An outdoor linear actuator has a steel tube with a 28 mm rod sliding out of it. This part closes the tube's mouth and carries the rod's guide and seal.

- Tube, measured inward from its mouth: 49.1 mm bore to 5.5 mm, M48 x 1 thread to 17 mm, then 46.8 mm bore. The outside is 50.8 mm.
- Guide bush to hold: 33 mm outside (press fit), 28.3 mm bore, 16 mm long.
- Wiper seal to hold, outermost: 36 mm outside, 7 mm deep.
- An O-ring of 46.5 x 1.5 mm seals the part to the tube.
- A moving ring on the rod comes within 34.5 mm of the mouth.
- It takes the rod's side load but no thrust; the stops are elsewhere.
- It must come out from the front for a new seal, and end flush with the tube.
- Road salt and spray, -25 to +65 C. 5,000 a year.

With no thrust to carry, aluminium is enough. The part is turned from 6061-T6 tube and black anodised against salt.

It is 26 mm long, which leaves 8.5 mm to the moving ring. The seats are bored from the face: 36 mm for the wiper, 7 mm deep, then 33 mm for the bush. A 3 mm lip with a 29 mm bore closes the inner end, so the bush is shut in between lip and wiper, and the lip clears the rod by 0.5 mm all round.

Outside, a 46.4 mm pilot enters the tube before the M48 x 1 thread starts. The 49 mm head has a groove 46.8 mm across. That leaves 1.15 mm for the 1.5 mm cord, a squeeze of 0.35 mm or 23%.

Two 2.5 mm holes in the face take a pin spanner. They sit midway between wiper seat and O-ring groove, with 1.45 mm of metal on each side.

The part in FreeCAD (millimetres):

```python
"""Tube cap. z runs outward from its inner end; its face, at z = 26, is flush with the tube's mouth."""

import math
import FreeCAD as App
import Part
from FreeCAD import Vector


def polar(r, angle):
    return (round(r * math.cos(math.radians(angle)), 3), round(r * math.sin(math.radians(angle)), 3))


CAP_THREAD = 48
TUBE_CAP_L, TUBE_CAP_HEAD_D, TUBE_CAP_HEAD_L, TUBE_CAP_THREAD_L, TUBE_CAP_PILOT = 26, 49, 5.5, 15, 46.4
CAP_RING_Z, CAP_GROOVE_D, CAP_GROOVE_W = 22, 46.8, 2.1  # for an O-ring 46.5 x 1.5
SPANNER_HOLES, SPANNER_D, SPANNER_DEPTH = [polar(20.7, a) for a in (0, 180)], 2.5, 3
TUBE_CAP_EDGE = 0.3  # chamfer on each edge of its face
GUIDE_D, GUIDE_L, WIPER_D, WIPER_L = 33, 16, 36, 7  # the guide bush is shut in between the cap's lip and the wiper
GUIDE_Z = TUBE_CAP_L - WIPER_L - GUIDE_L
ROD_D = 28


def turned(*points):
    """A solid turned about z from an outline through (diameter, z) points."""
    outline = [Vector(d / 2, 0, z) for d, z in points]
    face = Part.Face(Part.makePolygon(outline + outline[:1]))
    return face.revolve(Vector(0, 0, 0), Vector(0, 0, 1), 360)


def post(x, y, d, z0, z1, draft=0):
    """A round boss or hole, d across at z0, that narrows toward z1 by the draft."""
    end = d - 2 * abs(z1 - z0) * math.tan(math.radians(draft))
    low, high = (d, end) if z0 < z1 else (end, d)
    base = Vector(x, y, min(z0, z1))
    if draft:
        return Part.makeCone(low / 2, high / 2, abs(z1 - z0), base)
    return Part.makeCylinder(d / 2, abs(z1 - z0), base)


def drill(x, y, d, z0, z1):
    """A blind hole from z0, at full size down to z1, with a 140 degree point."""
    point = z1 + math.copysign(d / 2 / math.tan(math.radians(70)), z1 - z0)
    return turned((0, z0), (d, z0), (d, z1), (0, point)).translated(Vector(x, y, 0))


def ring(bore, outside, z, length):
    base = Vector(0, 0, z)
    return Part.makeCylinder(outside / 2, length, base).cut(Part.makeCylinder(bore / 2, length, base))


CAP_SHOULDER = TUBE_CAP_L - TUBE_CAP_HEAD_L
TUBE_CAP_OUTSIDE = [
    (TUBE_CAP_PILOT - 1, 0),
    (TUBE_CAP_PILOT, 0.5),
    (TUBE_CAP_PILOT, TUBE_CAP_L - TUBE_CAP_THREAD_L),
    (CAP_THREAD, TUBE_CAP_L - TUBE_CAP_THREAD_L + 0.8),
    (CAP_THREAD, CAP_SHOULDER),
    (TUBE_CAP_HEAD_D, CAP_SHOULDER),
]
TUBE_CAP_RIM = [(TUBE_CAP_HEAD_D, TUBE_CAP_L - TUBE_CAP_EDGE), (TUBE_CAP_HEAD_D - 2 * TUBE_CAP_EDGE, TUBE_CAP_L)]
TUBE_CAP_LIP = ROD_D + 1

cap = turned((0, 0), *TUBE_CAP_OUTSIDE, *TUBE_CAP_RIM, (0, TUBE_CAP_L))
cap = cap.cut(ring(TUBE_CAP_PILOT, CAP_THREAD + 1, CAP_SHOULDER - 2, 2))  # thread relief
cap = cap.cut(post(0, 0, TUBE_CAP_LIP, -1, TUBE_CAP_L + 1))
cap = cap.cut(ring(CAP_GROOVE_D, TUBE_CAP_HEAD_D + 1, CAP_RING_Z, CAP_GROOVE_W))
cap = cap.cut(post(0, 0, GUIDE_D, GUIDE_Z, GUIDE_Z + GUIDE_L))
cap = cap.cut(post(0, 0, GUIDE_D + 1, GUIDE_Z + GUIDE_L, GUIDE_Z + GUIDE_L - 0.5, 45))
cap = cap.cut(post(0, 0, WIPER_D, TUBE_CAP_L, TUBE_CAP_L - WIPER_L))
for x, y in SPANNER_HOLES:
    cap = cap.cut(drill(x, y, SPANNER_D, TUBE_CAP_L, TUBE_CAP_L - SPANNER_DEPTH))
for places, d in (([(0, 0)], WIPER_D), (SPANNER_HOLES, SPANNER_D)):
    for x, y in places:
        cap = cap.cut(post(x, y, d + 2 * TUBE_CAP_EDGE, TUBE_CAP_L, TUBE_CAP_L - TUBE_CAP_EDGE, 45))

result = cap.removeSplitter()
Part.show(result)
```
